A pool robot's silt filter is a box-shaped polypropylene frame with mats on its walls. This mat belongs on each of the two short walls. The long walls are fully covered by others.

- Datum: centre of the wall's window field.
- Four windows, each 36 mm wide and 65 mm high, with centres at ±21 mm across and ±35.5 mm up and down.
- The wall's flat face is 96 mm wide and reaches 80 mm above and 77 mm below the datum.
- A basket mesh lies 5 mm outside the frame.
- The mat is fixed to the bars and edges round the windows.
- When every mat is clogged, 370 L/min must still pass at about 1 kPa. Leave at least 8,000 mm² of window open over both walls together.
- Catch silt of 5 µm. Rinsed with a hose many times.
- 80,000 a year.

Part of each wall has to stay open, so the question is how many windows to cover. Leaving two open on each wall gives 4 × 36 × 65 = 9,360 mm². At 370 L/min the water passes there at 0.66 m/s and loses about 0.6 kPa, before the mesh.

The mat therefore covers the lower pair only. It is 79 mm high: from 76 mm below the datum to 3 mm above it, where the upper windows begin. That gives a land of 8 mm at the foot and the whole 6 mm middle bar at the top for welding. At 88 mm wide it overlaps the outer windows by 5 mm a side.

The material is a 3 µm felt, 5 mm thick, which fills the gap to the mesh, so the mesh backs it against the flow. A flat rectangle is die cut from the roll. Its 3 mm corner radii are less likely to peel than sharp corners.

CAD program (CadQuery, mm):

```python
"""Short filter mat. Drawn about its own centre, 36.5 below the centre of the window field; y is up, and z = 0 lies on the frame."""

import cadquery as cq

REAR_DECK = 190
BASKET_LENGTH = 122
BASKET_FLOOR = 32
MAT_THICK = 5
MAT_TOP, MAT_FOOT = REAR_DECK - 2, BASKET_FLOOR + 4
SHORT_MAT = (MAT_TOP - MAT_FOOT) / 2 + 3  # the four upper windows of the short walls stay open to the mesh, as the fine filter's bypass
width = BASKET_LENGTH
thick = MAT_THICK
height = SHORT_MAT

result = (
    cq.Workplane("XY")
    .rect(width - 34, height)
    .extrude(thick)
    .edges("|Z")
    .fillet(3)
)
```
